Hollow shaft for a small frameless motor: 4,080 rpm, 0.75 N m peak. Depths run rearward from the rear face of the front bearing, z = 0.

- Front bearing 25 × 32 × 4, standing in front of z = 0, which locates the shaft.
- Cam in front of it: 25.02 mm socket, 1.5 deep; four M2 screws on 19.8 mm from 45°, entering 3.9 mm.
- Housing partition: bore 27.4 mm, depth 0.3 to 6.0; grease in front, motor behind.
- Rotor: bore 26, depth 8.7 to 19.7, fitted from the rear.
- Rear bearing 20 × 27 × 4, depth 20.2 to 24.2, floating in its housing.
- Brake disc, 0.4 N m, must slide: hole 19.9 mm round and 18.5 across two flats, depth 26.6 to 28.4.
- Encoder carrier: M18 × 0.5, 3.4 long, seat at 28.7.
- A still or slowly turning tube, 14.6 mm, runs through the whole length.

1,500 a year.

Everything on this shaft is concentric, so it is turned from 42CrMo4 and ground on its seats. The bore is 15.6 mm, which leaves 0.5 mm of air round the tube.

Diameters fall toward the rear so that rotor, bearing, brake disc and carrier all go on from that side. A 27 mm collar does three jobs: it shoulders the front bearing, stops the rotor, and runs 0.2 mm inside the partition to hold the grease back. The rotor's seat is 25.96 mm, which leaves 0.04 for the bond. A 22 mm shoulder, 0.5 thick, sets the rear bearing.

The front bearing's seat runs on by 1.5 mm and becomes the cam's pilot. The M2 holes fit in the wall there, with 1.1 mm left to the bore.

Two flats, 18.4 mm across, drive the brake disc and let it slide. At 0.4 N m their edges see about 400/(2 × 3.65) = 55 N each. The rear thread has a 1 mm undercut so that the carrier seats on the shoulder.

The model, in CadQuery:

```python
"""Motor shaft."""

import math
import cadquery as cq

LENGTH = 71.68
MOUNT_DEPTH = 9
RING_H = 11
BRIM_T = 3
Z_MOUNT = LENGTH - MOUNT_DEPTH
Z_RING = Z_MOUNT - RING_H
Z_HOUSING = Z_RING - BRIM_T
EDGE = 0.2
LEAD = 0.3
BOND = 0.04
SEAT = 0.01
PITCH = {2: 0.4, 2.5: 0.45, 3: 0.5}
DRILL_ON = 3  # pitches drilled past a blind thread
POINT = 140  # drill point
RELIEF_W = 1
RELIEF_DEPTH = 0.35
CORD_GROOVE_DEPTH = 0.6


def ring_of(pcd, count, start=0):
    """Centres of evenly spaced holes."""
    return [polar(pcd / 2, start + 360 * k / count) for k in range(count)]


def polar(r, angle):
    """The point r out along angle."""
    return r * math.cos(math.radians(angle)), r * math.sin(math.radians(angle))


FLEX_SUNK = 1.2
MAIN_BEARING, REAR_BEARING = (25, 32, 4), (20, 27, 4)  # 6705 locates the shaft, 6704 floats: bore, outside, width
STACK_L = 9
WINDING_H = 3
ROTOR_BORE = 26
ROTOR_OVER = 1
ROTOR_L = STACK_L + 2 * ROTOR_OVER
WINDING_ROOM = 0.7
MAIN_Z = 3
PARTITION_T = 1.2
WELL_Z = -FLEX_SUNK - CORD_GROOVE_DEPTH
PARTITION_Z = WELL_Z - PARTITION_T
STACK_TOP = PARTITION_Z - WINDING_ROOM - WINDING_H
Z_MAIN, Z_STACK = Z_HOUSING + MAIN_Z, Z_HOUSING + STACK_TOP - STACK_L
Z_ROTOR = Z_STACK - ROTOR_OVER
SHAFT_BORE, SHAFT_COLLAR_D, SHAFT_SHOULDER_D, SHAFT_SHOULDER_T = 15.6, 27, 22, 0.5
SHAFT_TAIL_D, SHAFT_TAIL_L, SHAFT_FLATS, SHAFT_THREAD, SHAFT_THREAD_L = 19.8, 4.5, 18.4, 18, 3.4
Z_REAR = Z_ROTOR - SHAFT_SHOULDER_T - REAR_BEARING[2]
Z_TAIL = Z_REAR - SHAFT_TAIL_L
CAM_PILOT_L = 1.5
CAM_SCREWS = ring_of(19.8, 4, 45)
CAM_THREAD_DEPTH = 4.8

SHAFT_TOP, SHAFT_ROTOR, SHAFT_REAR, SHAFT_TAIL = MAIN_BEARING[2] + CAM_PILOT_L, Z_ROTOR - Z_MAIN, Z_REAR - Z_MAIN, Z_TAIL - Z_MAIN
SHAFT_END, SHAFT_FLAT_L = SHAFT_TAIL - SHAFT_THREAD_L, 3
SHAFT_OUT = [(MAIN_BEARING[0] + SEAT, SHAFT_TOP, LEAD), (MAIN_BEARING[0] + SEAT, 0), (SHAFT_COLLAR_D, 0, EDGE),
             (SHAFT_COLLAR_D, SHAFT_ROTOR + ROTOR_L, 0.1), (ROTOR_BORE - BOND, SHAFT_ROTOR + ROTOR_L), (ROTOR_BORE - BOND, SHAFT_ROTOR, LEAD),
             (SHAFT_SHOULDER_D, SHAFT_ROTOR), (SHAFT_SHOULDER_D, SHAFT_ROTOR - SHAFT_SHOULDER_T, 0.1), (REAR_BEARING[0] + SEAT, SHAFT_ROTOR - SHAFT_SHOULDER_T),
             (REAR_BEARING[0] + SEAT, SHAFT_REAR), (SHAFT_TAIL_D, SHAFT_REAR - 0.5), (SHAFT_TAIL_D, SHAFT_TAIL, EDGE),
             (SHAFT_THREAD, SHAFT_TAIL), (SHAFT_THREAD, SHAFT_END, LEAD)]
SHAFT_IN = [(SHAFT_BORE, SHAFT_TOP, LEAD), (SHAFT_BORE, SHAFT_END, EDGE)]
SHAFT_GROOVE = (SHAFT_THREAD - 2 * RELIEF_DEPTH, SHAFT_TAIL - RELIEF_W, RELIEF_W)


def half_section(outside, inside):
    """The section of a turned piece on one side of its axis, with its chamfers."""
    corners = [*outside, *reversed(inside)]
    points = []
    for k, (d, z, *size) in enumerate(corners):
        corner = cq.Vector(d / 2, z, 0)
        if not size:
            points.append(corner)
            continue
        for other in (corners[k - 1], corners[(k + 1) % len(corners)]):
            along = (cq.Vector(other[0] / 2, other[1], 0) - corner).normalized()
            points.append(corner + along * size[0])
    return cq.Workplane("XZ").polyline(points).close()


def tapped_hole(d, depth):
    """A blind thread down from z = 0, with the tap drill's hole under it."""
    drill_r = (d - PITCH[d]) / 2
    drilled = depth + DRILL_ON * PITCH[d]
    return (
        cq.Workplane("XZ")
        .polyline([
            (0, 0), (d / 2, 0), (d / 2, -depth), (drill_r, -depth), (drill_r, -drilled),
            (0, -drilled - drill_r / math.tan(math.radians(POINT / 2))),
        ])
        .close()
        .revolve(360, (0, 0, 0), (0, 1, 0))
    )


shaft = half_section(SHAFT_OUT, SHAFT_IN).revolve(360, (0, 0, 0), (0, 1, 0))

groove_root, groove_low, groove_width = SHAFT_GROOVE
groove = (
    cq.Workplane("XY", origin=(0, 0, groove_low))
    .circle(SHAFT_TAIL_D / 2)
    .circle(groove_root / 2)
    .extrude(groove_width)
)

# flats for the brake disc
flats = (
    cq.Workplane("XY", origin=(0, 0, SHAFT_TAIL))
    .rarray(SHAFT_FLATS + 2, 1, 2, 1)
    .rect(2, SHAFT_TAIL_D)
    .extrude(SHAFT_FLAT_L)
)

cam_hole = tapped_hole(2, CAM_THREAD_DEPTH).val()
cam_holes = (
    cq.Workplane("XY", origin=(0, 0, SHAFT_TOP))
    .pushPoints(CAM_SCREWS)
    .eachpoint(lambda loc: cam_hole.moved(loc), useLocalCoordinates=True)
)

result = shaft.cut(groove).cut(flats).cut(cam_holes)
```
